- Pivot that joins a connector's cap to its swinging arm; the cap turns 50 degrees under the arm.
- Datum: the top face of the cap's hub; heights run up from it.
- Arm: an eye, 14.3 to 14.45 mm wide, from height 0.2 to 7.2; above it a round recess 21.2 wide.
- Hub: bore 12.1 to 12.2 mm, 4.8 deep, with two opposite windows 4.6 wide whose upper edges lie 2.6 below the face.
- It goes in from above, by hand, without tools, and should turn with the cap.
- It bears 20 N when the cap is pulled open.
- Outdoor use; 5,000 a year.

A snap fit answers "by hand, without tools", and unfilled PA6 bends far enough for it. The mould has two halves, with a core up the middle.

A 14 mm journal turns in the arm's eye. It is 7.4 mm long against the eye's 7, so the arm keeps 0.4 mm of play under a head 20 mm wide and 2 mm thick.

Two legs, 4 mm wide and about 1.6 thick, run down from the head in slots with 1.2 mm free on each side. That gives some 10 mm of bending length above the barbs. Passing the hub's bore bends each leg 0.65 mm. The legs are curved in section, with their inner corners 1.2 mm from the neutral axis at the root, so the strain there reaches 3 × 1.2 × 0.65 / 10², about 2.3%, which unfilled PA6 still bears.

The barbs stand out 0.7 mm and rest under the windows' edges with 0.1 mm to spare. They overlap by about 5 mm² in all, so 20 N is 4 MPa. Sitting in the windows, they also make the stud turn with the cap.

CAD program (FreeCAD, mm):

```python
"""Cap stud. Turns in the arm and stands on the cap's hub, in which its two barbed legs snap.

Z points up. The hub's top face is at CAP_HUB_Z, 10.3 above the origin.
"""

import FreeCAD as App
import Part
from FreeCAD import Vector

CAP_TOP = 5.5
CAP_HUB_Z = 10.3
STUD_D, STUD_BORE, JOURNAL_D, STUD_HEAD_Z, STUD_PLAY = 12, 8.8, 14, 17.5, 0.2
BARB, BARB_W, BARB_Z = 0.7, 4, 7.6
STUD_HEAD_D = 20


def turned(profile, seam=0):
    """A profile of (radius, z) revolved about Z, with its seam at an angle from X."""
    points = [Vector(x, 0, z) for x, z in profile]
    face = Part.Face(Part.makePolygon(points + points[:1]))
    solid = face.revolve(Vector(0, 0, 0), Vector(0, 0, 1), 360)
    return solid.rotated(Vector(0, 0, 0), Vector(0, 0, 1), seam)


def slab(width, height):
    """A box along X, centred on Z, that stands on the XY plane."""
    return Part.makeBox(STUD_HEAD_D, width, height, Vector(-STUD_HEAD_D / 2, -width / 2, 0))


r, tip, head = STUD_D / 2, CAP_TOP + STUD_PLAY, STUD_HEAD_Z + STUD_PLAY
stud = turned([(0, tip), (r - 0.4, tip), (r, tip + 0.4), (r, CAP_HUB_Z), (JOURNAL_D / 2, CAP_HUB_Z), (JOURNAL_D / 2, head), (0, head)])
stud = stud.cut(slab(BARB_W + 2.4, head))

# legs
legs = turned([(0, tip), (r - 0.3, tip), (r + BARB, BARB_Z - 0.3), (r + BARB, BARB_Z), (r, BARB_Z), (r, head), (0, head)], 90)
stud = stud.fuse(legs.common(slab(BARB_W, head)))

# the bore's seam lies in the gap beside a leg
bore = turned([(0, tip), (STUD_BORE / 2, tip), ((STUD_BORE - 0.3) / 2, head), (0, head)], 37)
stud = stud.cut(bore)

disc = Part.makeCone(STUD_HEAD_D / 2, STUD_HEAD_D / 2 - 0.1, 2, Vector(0, 0, head))
disc = disc.makeFillet(0.8, [e for e in disc.Edges if e.BoundBox.ZMin > head + 1])

result = stud.fuse(disc).removeSplitter()
Part.show(result)
```
